- A soft rubber foot, 64 mm across, is bolted between the two sides of a drone's leg. This part lets the bolt be tightened hard without squeezing the rubber.
- The sides' inner faces are 21.3 mm apart at the bolt, each leaning 1°.
- Bolt: M4, through 4.5 mm holes in both sides, tightened to as much as 2.6 kN.
- The foot's hub is 18 mm outside and will be moulded to fit round this part.
- Landing force: 82 N across the bolt.
- Mud, water and grit; 240 needed yearly.

The bolt's 2.6 kN has to pass from side to side through metal. I turn a plain tube from 6061, 8 mm outside with a 4.5 mm bore. The weakest place is the end face, where the 0.4 mm chamfer leaves 24.8 mm². That gives 105 MPa, well under the alloy's yield of about 276 MPa.

Eight millimetres also suits the rubber. It leaves 5 mm of hub all round, and 82 N over 8 x 21 mm presses on it with only 0.5 MPa.

The length is 21.21 mm, slightly under the gap, so the leg's sides close on the sleeve when the nut is tightened. The chamfers help it slide into the foot without cutting the bore. The ends are square, since a 1° lean is small over this diameter.

The part in FreeCAD (millimetres):

```python
"""Foot sleeve."""

from math import cos, radians, tan

import FreeCAD as App
import Part
from FreeCAD import Vector

ARM_Z = 626  # arm axes above the floor
CLEAR_M4 = 4.5
LEAD_IN = 0.4
CLAMP_H = 21  # from the arm's axis to the inner face of each of the leg's sides, square to that face
LEG_LEAN = 1  # the two sides close in toward the foot
FOOT_D = 64
FOOT_AT = (790, FOOT_D / 2 - ARM_Z + 0.3)
SLEEVE_D = 8


def half_gap(height):
    """Half the room between a leg's two sides, at a height from the arm's axis."""
    return CLAMP_H / cos(radians(LEG_LEAN)) + height * tan(radians(LEG_LEAN))


SLEEVE_L = round(2 * half_gap(FOOT_AT[1] - 2), 2)
outer = SLEEVE_D
bore = CLEAR_M4
length = SLEEVE_L
edge = LEAD_IN

tube = Part.makeCylinder(outer / 2, length)
rims = [e for e in tube.Edges if isinstance(e.Curve, Part.Circle)]
tube = tube.makeChamfer(edge, rims)
tube = tube.cut(Part.makeCylinder(bore / 2, length + 2, Vector(0, 0, -1)))

result = tube
Part.show(result)
```
